Deck and circuit carrier of a small robot car; 3,000 a year. Millimetres from the car's centre, x left, y aft.

- Room: 160 x 120.
- Wheels: 42 diameter, 19 wide, at x ±44.5, y -27.5 and 30, axles 5.2 below the deck. Inboard they are open to radius 11.7, as far as x 47.
- Upright 1.6 plates with tabs. Along y: 5.6 wide at (±48.2; -57.5, 60); 8 at (±40.1; -27.5, 30), varying 0.25 in x; 9.5 at (±14.5; -27.5, 30). Along x: 17 at (±14.5, -45.3) and (-14.5, 45.3); 9 at (±36.4; -56.75, 59.25); 5 at (±35.3, 1.25).
- The 17, 9 and 9.5 tabs carry current.
- USB socket (5.6, 63.6) and finger switch (22.2, 64.3) face aft.
- Terminals: (27.3, 46.7), (27.3, 52.3), (5.6, 49.4). Battery socket: (12, 41.5), below.
- Controller sockets: 66 long, at x ±27.94, y 1.25. Pushing the controller in lifts each 8 mm tab with 23 N.

The deck must carry circuits and hold seventeen upright plates, so it is 1.6 mm FR4, etched and routed. No tool is needed for its outline.

Between the wheels it is 64 wide, which leaves 3 mm to each tyre. Four ears, 13.5 wide, reach x 43 inside the open wheels to hold the 8 mm tabs. At an ear's root 23 N gives 23 x 8.1 / 5.76 = 32 MPa. Two lugs reach x 39.7 for the 5 mm tabs, and a bumper 14 deep at each end takes the outermost plates.

Slots are 1.8 wide with the router's round ends, so most are 1.5 longer than their tabs. Those for the 8 mm tabs are 2.1 wide, to take up the 0.25 each way. Where tabs carry current, 0.8 mm half-holes along the slot's edges fill with solder and anchor the lands.

Of two notches in the rear edge, one lies under the USB socket's mouth and the other clears the finger on the switch.

The model, in build123d:

```python
"""Main board."""

from build123d import *

T = 1.6  # laminate
SLOT = 1.8  # width of a slot that takes a board
SLOT_ENDS = 1.5  # a slot is this much longer than its tab: 1 for its round ends, 0.5 of play
HALF_HOLE = 0.8  # where a slot carries current, each land runs to its edge and down a plated half-hole, which the solder fills
RELIEF = 0.5  # radius of the USB notch's corners
PITCH = 2.54
SIDES = (1, -1)  # left, right
WHEELBASE = 57.5
MID = 1.25  # half-way between the axles
AXLES = (MID - WHEELBASE / 2, MID + WHEELBASE / 2)
WHEELS = {"front left": (1, AXLES[0]), "rear left": (1, AXLES[1]), "front right": (-1, AXLES[0]), "rear right": (-1, AXLES[1])}
LENGTH = 139
WIDTH = 108.5
DECK_W = 64
BUMPER_IN = 54.25  # from MID to the edge that faces the wheels
BUMPER_OUT = LENGTH / 2 - MID
BUMPER_R = 16
BUMPER_CORNER_X = 38.5  # centre of that radius
LIP_W = 57
NOTCH_X, NOTCH_W, NOTCH_DEEP = 21.5, 14, 2.5  # for the finger on the switch
USB_NOTCH_W, USB_NOTCH_DEEP = 9, 1.2  # under the USB socket's mouth
EAR_X, EAR_W = 43, 13.5  # the ears that reach into the wheels
LUG_X, LUG_W = 39.7, 6.4  # the lugs that hold the battery tabs
CORNER_R = 1
PANEL_X = 48.2
PANEL_TAB_W = 5.6
PANEL_TABS = (MID - 58.75, MID + 58.75)
PLATE_FOOT_W = 17
PLATE_SLOT_ENDS = 1.2  # leaves the foot 0.1 of play each way, so that each contact faces its own land
FINGER_PITCH = 2
BUS_WAYS = 8
PLATES = [(14.5, -45.3, -1), (-14.5, -45.3, -1), (-14.5, 45.3, 1)]  # x, y and the way it faces
LAMP_X, LAMP_Y = 36.4, 58  # LAMP_Y from MID
LAMP_FOOT_W = 9
LAMP_FINGERS_APART = 4.2
LAMP_BOARDS = [(side * LAMP_X, MID + way * LAMP_Y, way) for way in (-1, 1) for side in SIDES]
GEARBOX_L = 9
CAN_L = 15
MOTOR_TAB_W = 8
RAIL_X = 14.5
MOTOR_X = RAIL_X + T / 2 + CAN_L + GEARBOX_L  # the gearbox's face: the end cap seats on the rail, and this spaces the motor plate
MOTOR_SLOT = 2.1  # the motor plate's slot takes up 0.25 each way in the motor's length
RAIL_TAB_W = 9.5
RAIL_FINGERS_APART = 4.6
KEEPER_X = 35.3
KEEPER_TAB_W = 5
TERMINAL_HOLE = 1.1
TERMINALS = [(27.3, 46.7, -90), (27.3, 52.3, -90), (5.6, 49.4, 90)]  # x, y and turn: wires enter from -y as built
USB_AT = (5.6, 63.6)  # USB mini-B receptacle
USB_PEGS = 4.4
SWITCH_AT = (22.2, 64.3)
SWITCH_PEGS = 6.8
USB_PEG_HOLE = 1
SWITCH_PEG_HOLE = 0.9
XH_AT = (12, 41.5)
XH_PITCH = 2.5
XH_HOLE = 1


def pair(apart):
    return (-apart / 2, apart / 2)


def spot(x, y, turn=0):
    return Location((x, y, 0), (0, 0, turn))


def near(sketch, points):
    """The sketch's corners at these points."""
    return [sketch.vertices().sort_by_distance((*p, 0))[0] for p in points]


PANEL_SEATS = [(side * PANEL_X, y, 90, PANEL_TAB_W) for side in SIDES for y in PANEL_TABS]
MOTOR_SEATS = [(side * (MOTOR_X + T / 2), y, 90, MOTOR_TAB_W) for side, y in WHEELS.values()]
RAIL_SEATS = [(side * RAIL_X, y, 90, RAIL_TAB_W) for side, y in WHEELS.values()]
KEEPER_SEATS = [(side * KEEPER_X, MID, 0, KEEPER_TAB_W) for side in SIDES]
PLATE_SEATS = [(x, y, 0, PLATE_FOOT_W) for x, y, _ in PLATES]
LAMP_SEATS = [(x, y, 0, LAMP_FOOT_W) for x, y, _ in LAMP_BOARDS]

with BuildSketch() as bumper:
    with Locations((0, BUMPER_OUT - BUMPER_R)):
        SlotCenterToCenter(2 * BUMPER_CORNER_X, 2 * BUMPER_R)
    Rectangle(2 * WIDTH, 2 * BUMPER_IN, mode=Mode.SUBTRACT)
with BuildPart() as board:
    with BuildSketch() as plan:
        with Locations(spot(0, MID), spot(0, MID, 180)):
            add(bumper.sketch)
        with Locations((0, MID)):
            Rectangle(DECK_W, 2 * BUMPER_IN)
            Rectangle(2 * LUG_X, LUG_W)
        with Locations(*[(0, y) for y in AXLES]):
            Rectangle(2 * EAR_X, EAR_W)
        Rectangle(LIP_W, LENGTH)
        with Locations((NOTCH_X, LENGTH / 2)):
            Rectangle(NOTCH_W, 2 * NOTCH_DEEP, mode=Mode.SUBTRACT)
        fillet([v for v in plan.vertices() if abs(abs(v.X) - BUMPER_CORNER_X) > 0.01], CORNER_R)
        with Locations((USB_AT[0], LENGTH / 2)):
            Rectangle(USB_NOTCH_W, 2 * USB_NOTCH_DEEP, mode=Mode.SUBTRACT)
        fillet(near(plan, [(USB_AT[0] + x, LENGTH / 2 - deep) for x in pair(USB_NOTCH_W) for deep in (0, USB_NOTCH_DEEP)]), RELIEF)
    extrude(amount=T)
    with BuildSketch():
        for seats, ends, width in ((PANEL_SEATS + RAIL_SEATS + KEEPER_SEATS + LAMP_SEATS, SLOT_ENDS, SLOT), (PLATE_SEATS, PLATE_SLOT_ENDS, SLOT), (MOTOR_SEATS, MOTOR_SLOT, MOTOR_SLOT)):
            for x, y, turn, tab in seats:
                with Locations(spot(x, y, turn)):
                    SlotOverall(tab + ends, width)
        for seats, ways, pitch in ((PLATE_SEATS, BUS_WAYS, FINGER_PITCH), (LAMP_SEATS, 2, LAMP_FINGERS_APART), (RAIL_SEATS, 2, RAIL_FINGERS_APART)):
            with Locations(*[spot(x, y, turn) for x, y, turn, _ in seats]):
                with GridLocations(pitch, SLOT, ways, 2):
                    Circle(HALF_HOLE / 2)
        with Locations(*[spot(*at) for at in TERMINALS]):
            with GridLocations(PITCH, 0, 2, 1):
                Circle(TERMINAL_HOLE / 2)
        for at, apart, hole in ((spot(*USB_AT), USB_PEGS, USB_PEG_HOLE), (spot(*SWITCH_AT), SWITCH_PEGS, SWITCH_PEG_HOLE), (spot(*XH_AT, 90), XH_PITCH, XH_HOLE)):
            with Locations(at):
                with GridLocations(apart, 0, 2, 1):
                    Circle(hole / 2)
    extrude(amount=T, mode=Mode.SUBTRACT)

result = board.part
```
